Where a robot's arm leaves the body, a round cover turning with the arm must close the slot to fingers and dust, with gaps under 5 mm. Take the shoulder axis at table height as datum, x along the arm. The slot runs from z = 69.3 to 99.7, and its end walls come within 45.8 mm of the axis. The arm is 40 mm wide, tops out at z = 98 and starts at x = 38. Two M3 threads wait at (12, ±25), on seats at z = 86. A 28 mm motor rises through the top at (-22.8, 0) and can shift 1.5 mm along x; its clamping screws at (-22.8, ±22) must be reached from above with the cover on. A thin cable comes down the axis. The cover has to come off with motor and cable in place. Volume is 20,000 a year.

A cup of 44 mm radius, from z = 70 to 99.2, leaves 0.7 mm below, 0.5 above and about 2 mm at the slot's end walls. It carries no load but a poking finger, so black ABS with a 2 mm wall and a 1.8 mm top is enough.

A gap in the wall, 43 mm wide at the bottom, lets the arm out. It narrows upward by 3 degrees a side, because the mould's halves shut on each other there, and still clears the arm by about 0.5 mm.

One slot in the top, 29.2 mm wide, runs from the motor across the axis into the arm's gap. Once lifted off the arm, the cover can therefore slide away sideways past motor and cable. Two 6.2 mm holes give a screwdriver its way to the motor's clamping screws. Two wells reach down to the seats at z = 86, with 2 mm of plastic under each M3 head. An upright groove marks the wall.

The part in FreeCAD (millimetres):

```python
"""Drum."""

import math
import FreeCAD as App
import Part
from FreeCAD import Vector

COVER = 2
DRAFT, LEAST_DRAFT = 1, 0.6
SHUT_OFF = 3  # draft of an opening's edge, where the halves of the mould shut on each other
RIB_ROOT = 0.5  # radius at the roots of ribs; between two walls it is half the wall
CLEAR = 3.4  # M3 and 2.9 screws pass
WELL = 6.2  # their heads pass
ARM_HALF = 20
ARM_START = 38
DRUM_R, DRUM_Z, DRUM_SEAM = 44, (70, 99.2), 46  # the last is the direction of the groove in its wall
RIM_TOP = 86
ELBOW_MOTOR = (-22.8, 0)
MOTOR_SLOT = 22
DRUM_SCREWS = [(12, -25), (12, 25)]
TENSION = 1.5  # a motor slides so far each way


def polar(r, angle, about=(0, 0)):
    return about[0] + r * math.cos(math.radians(angle)), about[1] + r * math.sin(math.radians(angle))


def oblong(x0, x1, y0, y1, r, z, inset=0):
    """A rounded rectangle at height z, with its edge moved in by inset."""
    corners = [(x0 + r, y0 + r, 180), (x1 - r, y0 + r, 270), (x1 - r, y1 - r, 0), (x0 + r, y1 - r, 90)]
    arcs = [[Vector(*polar(r - inset, a + t, (x, y)), z) for t in (0, 45, 90)] for x, y, a in corners]
    edges = []
    for arc, after in zip(arcs, arcs[1:] + arcs[:1]):
        edges += [Part.Arc(*arc).toShape(), Part.LineSegment(arc[2], after[0]).toShape()]
    return Part.Wire(edges)


def disc(r, z0, z1, edge):
    """A round block narrowing upwards by its draft; edge rounds the far end."""
    block = Part.makeCone(r, r - (z1 - z0) * math.tan(math.radians(LEAST_DRAFT)), z1 - z0, Vector(0, 0, z0))
    return block.makeFillet(edge, [e for e in block.Edges if e.CenterOfMass.z > z1 - 0.01])


def peg(d, z0, z1, at):
    """A boss or core pin of diameter d at its tip z1, thicker by its draft at its root z0."""
    root = d / 2 + abs(z1 - z0) * math.tan(math.radians(LEAST_DRAFT))
    return Part.makeCone(root, d / 2, abs(z1 - z0), Vector(*at, z0), Vector(0, 0, z1 - z0))


def rod(d, z0, z1, at):
    return Part.makeCylinder(d / 2, z1 - z0, Vector(*at, z0))


def drum_gap():
    z0, z1 = DRUM_Z[0] - 1, DRUM_Z[1] + 1
    sides = (ARM_START - 4.5, 2 * DRUM_R, -ARM_HALF - 1.5, ARM_HALF + 1.5, 2)
    inset = (z1 - z0) * math.tan(math.radians(SHUT_OFF))
    return Part.makeLoft([oblong(*sides, z0), oblong(*sides, z1, inset)], True, True)


def drum_slot(z0, z1):
    """In its top, from the elbow's motor to the arm's gap, so that the drum comes off sideways."""
    x, r = ELBOW_MOTOR[0] - TENSION, 14.6
    a, b = Vector(x, r, z0), Vector(x, -r, z0)
    c, d = Vector(DRUM_R, -r, z0), Vector(DRUM_R, r, z0)
    wire = Part.Wire([
        Part.Arc(a, Vector(x - r, 0, z0), b).toShape(),
        Part.LineSegment(b, c).toShape(),
        Part.LineSegment(c, d).toShape(),
        Part.LineSegment(d, a).toShape(),
    ])
    return Part.Face(wire).extrude(Vector(0, 0, z1 - z0))


ELBOW_MOTOR_SCREWS = [(ELBOW_MOTOR[0], y) for y in (-MOTOR_SLOT, MOTOR_SLOT)]

low, top = DRUM_Z
ceiling = top - 1.8
drum = disc(DRUM_R, low, top, 1)
drum = drum.cut(disc(DRUM_R - COVER, low, ceiling, COVER / 2))
drum = drum.cut(drum_gap())

section = [Vector(-0.5, 0, -1), Vector(0.5, -1, -1), Vector(0.5, 1, -1), Vector(-0.5, 0, -1)]
groove = Part.Face(Part.makePolygon(section)).extrude(Vector(0, 0, top - low + 2))
seam = App.Placement(Vector(0, 0, 0), App.Rotation(Vector(0, 0, 1), DRUM_SEAM))
lean = App.Placement(Vector(DRUM_R, 0, low), App.Rotation(Vector(0, 1, 0), -DRAFT))
drum = drum.cut(groove.transformed((seam * lean).toMatrix()))

drum = drum.cut(drum_slot(top - 3, top + 1))
for at in ELBOW_MOTOR_SCREWS:  # the belt's tension is set through these
    drum = drum.cut(rod(WELL, top - 3, top + 1, at))

drum = drum.multiFuse([peg(WELL + 3.2, top - 1, RIM_TOP, at) for at in DRUM_SCREWS]).removeSplitter()
centres = [Vector(*at, ceiling) for at in DRUM_SCREWS]
roots = [e for e in drum.Edges if any(e.CenterOfMass.distanceToPoint(c) < 0.01 for c in centres)]
drum = drum.makeFillet(RIB_ROOT, roots)
for at in DRUM_SCREWS:
    drum = drum.cut(peg(WELL, top, RIM_TOP + 2, at))
    drum = drum.cut(rod(CLEAR, RIM_TOP, top, at))

result = drum.removeSplitter()
Part.show(result)
```
